A robot's 5.4 kg battery lies on a sheet tray and is held down by a lid at each end. Four posts carry the lids and guide the pack as it slides out lengthwise for a change.

- Datum: the tray's top face, on the battery's middle. Post centres are at ±92 mm across and ±108 mm along.
- The battery is 170 mm wide, 260 long and 92 high.
- Under each lid is a foam pad 6 mm thick, to be squeezed by 2 mm.
- Each post is fixed from below through 6.5 mm of steel with an M5 screw. The lids are 2 mm thick and held by M5 screws from above; those at the rear are undone by hand at every battery change.
- Load: the robot lying on its side in a van, 53 N shared by two posts.
- 600 a year.

The length follows from the stack: 92 mm of battery and 4 mm of squeezed foam make 96 mm. The post's centre is 7 mm from the battery's side, so a 12 mm bar leaves 1 mm of play and still guides the pack.

Bright 6061-T6 bar needs no work on its outside. It is faced to length, chamfered by 0.5 mm and tapped M5 at both ends, so either end may stand up. The threads are 15 mm long, with room for the tap's lead beyond them, and take any of the usual screw lengths at lid and foot.

On its side, each post takes 26.5 N. Even if all of that acts at the top, it is 2.5 N m at the foot; with the thread's hole taken off, 2,540 / 164 = 15 MPa.

CAD program (FreeCAD, mm):

```python
"""Battery pillar. The origin is the middle of the post's own foot, on the tray's top face; z points up."""

import FreeCAD as App
import Part
from FreeCAD import Vector

UP = Vector(0, 0, 1)
DOWN = Vector(0, 0, -1)
PITCH = {2.5: 0.45, 3: 0.5, 4: 0.7, 5: 0.8, 6: 1.0, 8: 1.25, 16: 1.0, 22: 1.5}

BATTERY_SIZE = (170, 260, 92)
PAD_SIZE = (160, 20, 6)
PAD_SQUEEZE = 2
PILLAR_D = 12
PILLAR_LENGTH = BATTERY_SIZE[2] + PAD_SIZE[2] - PAD_SQUEEZE
POST_THREAD = 15


def bore(shape, mouth, way, d, depth):
    """A round hole from its mouth down its axis; way points out of the work."""
    return shape.cut(Part.makeCylinder(d / 2, depth, mouth, way * -1))


def blind_tap(shape, mouth, way, size, length):
    """A thread of this length, its core hole three pitches deeper, and the drill's point."""
    core, depth = round(size - PITCH[size] + 0.001, 1), length + 3 * PITCH[size]
    shape = bore(shape, mouth, way, size, length)
    shape = bore(shape, mouth, way, core, depth)
    return shape.cut(Part.makeCone(core / 2, 0, 0.3 * core, mouth - way * depth, way * -1))


d = PILLAR_D
length = PILLAR_LENGTH
thread = 5

post = Part.makeCylinder(d / 2, length)
post = post.makeChamfer(0.5, [e for e in post.Edges if isinstance(e.Curve, Part.Circle)])
post = blind_tap(post, Vector(0, 0, 0), DOWN, thread, POST_THREAD)
post = blind_tap(post, Vector(0, 0, length), UP, thread, POST_THREAD)

result = post
Part.show(result)
```
